Design the housing of a double-acting air cylinder, 10,000 a year. Depths run from its front face, where a 16 mm rod comes out, with two flats 14 mm apart, one of them toward the air fittings. A guide collar, 34.9 mm across, enters from the rear and presses its 39 mm flange forward on a face 11 mm deep. The rod seal in it bears forward on a face 2 mm deep. An M4 set screw, 4.7 mm deep and opposite the air fittings, keeps the collar from turning. The piston runs on a 40 mm diameter, and its chambers end at 14 and 79.75 mm. An end plate rests on a 41 x 1.75 circlip at 85.25 mm. Outside come M5 screws on a 40 mm square from both ends, heads and washers sunk, two G1/8 fittings with 5.5 mm studs, and 4 mm magnetic switches slid in lengthwise. It holds 15 bar, takes 10 kN blows at both stops, and fits within 60 x 65 mm.

Corners for the screws, a rib for the fittings and grooves for the switches all run lengthwise, so I extrude the section in 6063, which doesn't disturb the magnetic switches. The piece is sawn to 89.5 mm and bored from the rear in one chucking, so that bore and collar seat share an axis. A 2 mm wall stays at the front. The bore is honed and hard anodised for the piston to run on.

The rib gives each G1/8 port 7 mm of thread where the side wall is only 4 mm. From each port a 2.8 mm hole leads to the end of its chamber. The switch grooves leave 1.8 mm to the reliefs at these holes, where 15 bar gives 17 MPa. Behind the circlip groove stands a 2.5 mm lip. The counterbores are 11 mm across for M5 washers, which leaves just 0.5 mm outside them, a spot that dents easily.

The model, in build123d:

```python
"""Body."""

from build123d import *

BORE = 40
STROKE = 50
LENGTH = 39.5 + STROKE
LEAD = 1.2  # length of the cones that seals and the bush pass
FLARE = 0.5  # a side: these cones open wider than the seals that enter them
SQUARE = 52
SIDES = 48
CORNER_R = 5
LOBE_TOP = 17  # from the middle of a side to where the lobe's flat begins
LOBE_FOOT = 14
BLEND_R = 0.5
RIB_W = 15
RIB_TOP = SQUARE / 2 + 5
GROOVE_D = 4.2
GROOVE_MOUTH = 2.8
GROOVE_PITCH = 22
GROOVE_AT = 21.9  # from the axis
BOLT_PITCH = 40
BOLT_HOLE = 5.5  # ISO 273 medium
CBORE_D = 11
CBORE_DEPTH = 7
PORT_D = 9.728
PORT_CORE = 8.7
PORT_THREAD = 7  # with the tap's lead, for studs to ISO 16030 that are 5.5 long
PORT_DEPTH = 8.4
PORTS_Z = (-11, 8 - LENGTH)
FEED_D = 2.8  # chokes at about 630 mm/s of the piston
FEED_SHIFT = 2.8  # inward from the port's centre, to clear collar and end plate
FEEDS_Z = (PORTS_Z[0] - FEED_SHIFT, PORTS_Z[1] + FEED_SHIFT)
RELIEF_D = 41.2
RELIEF_W = FEED_D + 0.2
RELIEF_FLANK = 0.6  # toward the end plate, whose O-ring needs the land there
ROD_D = 16
ROD_FLATS = 14
FRONT_WALL = 2
WALL_CLEAR = 0.4  # a side, over the rod's nominal section: the hole is set from the extruded skin and must not touch the rod
MOUTH_DEPTH = 1  # behind this the hole follows the flats, so that the rod seal is backed all round
SEAL_L = 4.5
SEAL_ROOM = SEAL_L + 0.3  # from the front wall to the bush
BUSH_L = 7
BUSH_AT = FRONT_WALL + SEAL_ROOM  # under the front face
BUSH_SUNK = 0.2  # under the collar's stop face, so that the piston never strikes it
COLLAR_D = 35
COLLAR_END = BUSH_AT + BUSH_L + BUSH_SUNK
COLLAR_FLANGE = 3
SCREW_D = 4
SCREW_L = 8
SCREW_Z = -4.7
RING_BORE = 41
RING_GROOVE_D = 43.5
RING_GROOVE_W = 1.85
RECESS = 2.5  # the lip behind the circlip bears about 17 kN; proof pressure gives 1.9
ENTRY_D = 41.4
ENTRY_L = 1.5
ENTRY_LAND = 1  # a step in the cone that centres the end plate's rim
ENTRY_AT = RECESS + RING_GROOVE_W  # from the rear face
PLATE_CONE = ENTRY_L * (RING_BORE - BORE) / (ENTRY_D - BORE)  # length of its seat on the entry


def half_section(*points):
    """A face to revolve about z, through (radius, z) points."""
    with BuildSketch(Plane.XZ) as sketch:
        with BuildLine():
            Polyline(*points, close=True)
        make_face()
    return sketch.sketch


def groove(inner_d, outer_d, top, width):
    """The section of a square groove from z = top downward."""
    return half_section((inner_d / 2, top), (outer_d / 2, top), (outer_d / 2, top - width), (inner_d / 2, top - width))


def rod_section(grown=0.0, z=0.0):
    """The rod's round with its two flats, grown all round."""
    with BuildSketch(Plane.XY.offset(z)) as sketch:
        Circle(ROD_D / 2 + grown)
        Rectangle(ROD_FLATS + 2 * grown, 2 * ROD_D, mode=Mode.INTERSECT)
    return sketch.sketch


def body_section():
    """The outside of the extrusion: corner lobes, port rib and switch grooves."""
    with BuildSketch() as sketch:
        RectangleRounded(SQUARE, SQUARE, CORNER_R)
        with PolarLocations(0, 4):
            Polygon((SIDES / 2, -LOBE_FOOT), (SQUARE / 2, -LOBE_TOP), (SQUARE / 2, LOBE_TOP), (SIDES / 2, LOBE_FOOT),
                    align=None, mode=Mode.SUBTRACT)
        Rectangle(RIB_TOP, RIB_W, align=(Align.MAX, Align.CENTER))
        creases = (LOBE_FOOT, LOBE_TOP, RIB_W / 2)
        fillet([v for v in sketch.vertices() if round(min(abs(v.X), abs(v.Y)), 2) in creases], BLEND_R)
        with PolarLocations(GROOVE_AT, 4), GridLocations(0, GROOVE_PITCH, 1, 2):
            Rectangle(GROOVE_D, GROOVE_MOUTH, align=(Align.MIN, Align.CENTER), mode=Mode.SUBTRACT)
            Circle(GROOVE_D / 2, mode=Mode.SUBTRACT)
    return sketch.sketch


def bore_profile(bore_d=BORE):
    """The body's inside as (radius, z) points, from the rear face to the front wall."""
    bore, mouth, relief, seat = bore_d / 2, RING_BORE / 2, RELIEF_D / 2, COLLAR_D / 2
    (front, rear), half = FEEDS_Z, RELIEF_W / 2
    entry, shoulder = ENTRY_AT - LENGTH, COLLAR_FLANGE - COLLAR_END
    land = entry + ENTRY_L - PLATE_CONE
    return [
        # Mouth and entry cone
        (mouth + FLARE, -LENGTH), (mouth, LEAD - LENGTH), (mouth, RECESS - LENGTH),
        (ENTRY_D / 2, entry), (mouth, land), (mouth, land + ENTRY_LAND), (bore, land + ENTRY_LAND + PLATE_CONE),
        # Reliefs at the rear and front feeds
        (bore, rear - half - RELIEF_FLANK), (relief, rear - half), (relief, rear + half), (bore, rear + half + LEAD),
        (bore, front - half - LEAD), (relief, front - half), (relief, shoulder),
        # Shoulder and seat for the collar
        (seat + FLARE, shoulder), (seat, shoulder + LEAD), (seat, -FRONT_WALL)]


with BuildPart() as body:
    extrude(body_section(), LENGTH, dir=(0, 0, -1))
    # Bore and circlip groove
    revolve(half_section((0, -LENGTH), *bore_profile(), (0, -FRONT_WALL)), Axis.Z, mode=Mode.SUBTRACT)
    revolve(groove(BORE, RING_GROOVE_D, ENTRY_AT - LENGTH, RING_GROOVE_W), Axis.Z, mode=Mode.SUBTRACT)
    # Hole for the rod
    extrude(rod_section(WALL_CLEAR), FRONT_WALL, dir=(0, 0, -1), mode=Mode.SUBTRACT)
    Hole(ROD_D / 2 + WALL_CLEAR, MOUTH_DEPTH)
    # Mounting holes
    for end in (Plane.XY, Plane((0, 0, -LENGTH), z_dir=(0, 0, -1))):
        with Locations(end), GridLocations(BOLT_PITCH, BOLT_PITCH, 2, 2):
            CounterBoreHole(BOLT_HOLE / 2, CBORE_D / 2, CBORE_DEPTH)
    # Ports and their feed holes
    for port_z, feed_z in zip(PORTS_Z, FEEDS_Z):
        with Locations(Plane((-RIB_TOP, 0, port_z), z_dir=(-1, 0, 0))):
            CounterBoreHole(PORT_CORE / 2, PORT_D / 2, PORT_THREAD, PORT_DEPTH)
        with Locations(Plane((-RIB_TOP, 0, feed_z), z_dir=(-1, 0, 0))):
            Hole(FEED_D / 2, RIB_TOP)
    # Thread for the set screw
    with Locations(Plane((SIDES / 2, 0, SCREW_Z), z_dir=(1, 0, 0))):
        Hole(SCREW_D / 2, SCREW_L)

result = body.part
```
